A 17 x 16 mm brushed motor drives the gear train of an RC servo through this pinion. It turns at up to 17,000 rpm and passes 2.2 mN m at the stall.

Datum: the pinion's end toward the motor, on the shaft's axis.
- Shaft: 1.5 mm steel, with a straight knurl 1.58 mm over the crests from z 0 to its tip at z 2.5 mm.
- Mating wheel: nylon, 47 teeth, module 0.3, 20 degrees, shift -0.4, centres 8.4 mm, z 0.8 to 1.8 mm. The ratio is 47 : 9.
- The motor goes in with the pinion already on, through a 5.03 mm hole that tapers to 4.69 mm; its roof is at z 2.8 mm.
- The finest hob in the shop is module 0.3.
- 100,000 a year.

Nine teeth at module 0.3 would be badly undercut, so the profile is shifted by +0.4, which the wheel's -0.4 balances at 8.4 mm centres. Over the tips that makes 3.54 mm, which passes the tapered hole with more than 0.5 mm a side.

Free-cutting brass suits the work: the blank is turned, drilled and parted from bar in one chucking, then hobbed on its own bore so that the teeth run true.

The bore is 1.5 mm and the knurl bites into it. Between bore and tooth root only 0.34 mm is left. The tooth force of 2.2 / 1.35 = 1.6 N hardly loads that wall; the press does. If the crests did not sink in at all, they would stretch the bore by 0.08 / 1.5 = 5%, well past the brass's yield. They do bite, so the stretch is less, but the first pinions pressed on must be looked at under a glass for cracks at the tooth roots. The pinion is 2.5 mm long, far more than the 1 mm wheel needs, to use the whole knurl for grip. A small chamfer at the bore's mouth starts it on the shaft, and the tips are chamfered at the far end to slide into mesh.

CAD program (build123d, mm):

```python
"""Pinion."""

from math import acos, copysign, cos, degrees, pi, radians, sin, tan
from build123d import *

LEAD_IN = 0.3
STAGE_1 = (0.3, 9, 47, 0.4, -0.4, 0.05)
PRESSURE_ANGLE = 20
ROOT_ROUND = 0.5  # modules; each tooth gap ends in one arc that deep
THIN_PINION = 0.01  # taken off the thickness of each tooth, for backlash
PINION_L = 2.5
PINION_BORE = 1.5
PINION_MOUTH = 0.1


def level(z):
    return Plane.XY.offset(z)


def polar(r, angle):
    return (r * cos(radians(angle)), r * sin(radians(angle)))


def turned(*points, y=0):
    """A solid about the upright axis at y, through (diameter, z) points from the bottom up."""
    with BuildPart() as solid:
        with BuildSketch(Plane.XZ.offset(-y)):
            Polygon((0, points[0][1]), *[(d / 2, z) for d, z in points], (0, points[-1][1]), align=None)
        revolve(axis=Axis((0, y, 0), (0, 0, 1)))
    return solid.part


def involute_teeth(module, count, shift, thin, first, addendum=1, root=ROOT_ROUND):
    """Outline of a spur gear whose first tooth points along the angle first."""
    pitch_r = module * count / 2
    base_r = pitch_r * cos(radians(PRESSURE_ANGLE))
    root_r, tip_r = pitch_r + module * (shift - 1.25), pitch_r + module * (shift + addendum)
    thickness = module * (pi / 2 + 2 * shift * tan(radians(PRESSURE_ANGLE))) - thin

    def involute(r):
        angle = acos(base_r / max(r, base_r))
        return tan(angle) - angle

    def flank(r, side, middle=0):
        return polar(r, middle + side * degrees(thickness / 2 / pitch_r + involute(pitch_r) - involute(r)))

    clear_r = root_r + module * root
    foot_r = max(base_r, clear_r)
    step = 360 / count
    with BuildLine() as tooth:
        for side in (-1, 1):
            ThreePointArc(*[flank(r, side) for r in (foot_r, 0.55 * foot_r + 0.45 * tip_r, tip_r)])
            if foot_r > clear_r:
                Line(flank(clear_r, side), flank(foot_r, side))
        ThreePointArc(flank(tip_r, -1), (tip_r, 0), flank(tip_r, 1))
        ThreePointArc(flank(clear_r, 1), polar(root_r, step / 2), flank(clear_r, -1, step))
    with BuildSketch() as outline:
        make_face([edge.rotate(Axis.Z, first + k * step) for k in range(count) for edge in tooth.edges()])
    return outline.sketch


def pinion_teeth(stage, tooth_toward, start, end, root=ROOT_ROUND):
    """A pinion from the height start to end, where its teeth are chamfered to slide into mesh."""
    module, count, _, shift, *_ = stage
    tip_d, way = module * (count + 2 + 2 * shift), copysign(1, end - start)
    blank = [(tip_d + 2 * LEAD_IN, start), (tip_d + 2 * LEAD_IN, end - way * 2 * LEAD_IN), (tip_d - 2 * LEAD_IN, end)]
    with BuildPart() as teeth:
        extrude(level(start) * involute_teeth(module, count, shift, THIN_PINION, tooth_toward, root=root), amount=abs(end - start), dir=(0, 0, way))
        add(turned(*blank[::int(way)]), mode=Mode.INTERSECT)
    return teeth.part


with BuildPart() as pinion:
    add(pinion_teeth(STAGE_1, 0, 0, PINION_L))
    add(turned((PINION_BORE + 2 * PINION_MOUTH, 0), (PINION_BORE, PINION_MOUTH), (PINION_BORE, PINION_L)), mode=Mode.SUBTRACT)

result = pinion.part
```
